Background: a hand-worked water cylinder in a toy both pushes and pulls, so its piston must seal against pressure and against suction.

- Bore 11 mm, smooth, flared to 12 at the mouth; strokes up to 23.8.
- Up to 6 bar from a hard push, up to 0.9 bar of suction.
- Drag: no more than about 1.5 N, since suction gives only 7.6 N when it reaches no more than 0.8 bar.
- Rod end, measured from the bore's bottom with the rod right in: a knob of 5.5 diameter from 1.6 to 3.1, a neck within 3.85 diameter, then a disc at 6.0. The rod has mould seams along its sides.
- Ports of 1 mm: in one cylinder through the wall, 0.4 to 1.4 from the bottom; in another, in the middle of the bottom. Neither may be closed off.
- Fitted by a child, with silicone oil; must not come off under suction.
- 100,000 a year.

The seams on the rod decide the form. A ring in a groove would seal against them, so I use a closed cup that snaps over the knob and keeps the water in front of its 1 mm nose.

It has two lips, one facing each way: pressure spreads the front one, suction the rear one. Both are 11.5 mm across in an 11 mm bore, and 0.8 mm thick at the edge and 1.3 at the root. Between them the waist is 10.3 mm and touches nothing. The mould parts there, so neither lip has a flash line.

The front lip begins 1.7 mm from the bottom, just past the side port. Two pips 0.6 mm high keep the nose off the bottom, with 2.4 mm between them for the middle port.

Soft nitrile rubber, 50 Shore, stretches over the knob and keeps the drag low. The cup closes 0.8 mm behind the knob all round, which holds it on when suction pulls.

CAD program (CadQuery, mm):

```python
"""Small piston seal."""

import math
import cadquery as cq

SLAVE_BORE = 11
CUP_L = 6
CUP_PIPS = 0.6
CUP_WAIST = 3.7
CUP_BODY = 1.8
LIP_L, LIP_T, LIP_BITE = 2, 0.8, 0.25
KNOB_X0, KNOB_X1, KNOB_UNDER = 1.6, 3.1, 2.75  # the knob lies so far inside the bore; its shoulder stands ahead of the cup's waist, so that suction can't roll the cup off
KNOB_NECK = 0.7  # of the knob's diameter


def knob(bore):
    """The outline, as (x, radius), of the knob on which a cup snaps."""
    r = bore / 2 - KNOB_UNDER
    return [(KNOB_X0, 0), (KNOB_X0 + 0.05, r - 0.9), (KNOB_X0 + 1.2, r), (KNOB_X1 - 0.05, r)]


bore = SLAVE_BORE

r, body, neck = bore / 2, bore / 2 - CUP_BODY, KNOB_NECK * (bore / 2 - KNOB_UNDER)
lip = [(0.8, body), (0.8, body + 0.4), (LIP_L, r + LIP_BITE - LIP_T - 0.1), (LIP_L, r + LIP_BITE - 0.1), (LIP_L - 0.3, r + LIP_BITE)]
outside = [(CUP_PIPS, 0), (CUP_PIPS, body - 0.05), *((CUP_WAIST - x, y) for x, y in lip), (CUP_WAIST, r - 0.35), *((CUP_WAIST + x, y) for x, y in reversed(lip)), (CUP_L, body - 0.05)]
profile = [*outside, (CUP_L, neck + 0.5), (CUP_L - 0.7, neck), (KNOB_X1, neck), *reversed(knob(bore))]

cup = (
    cq.Workplane("XZ")
    .polyline([(y, x) for x, y in profile])
    .close()
    .revolve(360, (0, 0), (0, 1))
)
pips = (
    cq.Workplane("YX", origin=(0, 0, CUP_PIPS))
    .pushPoints([(0, s * 1.9) for s in (-1, 1)])
    .rect(1.4, 1.4)
    .extrude(CUP_PIPS, taper=10)
)

result = cup.union(pips)
```
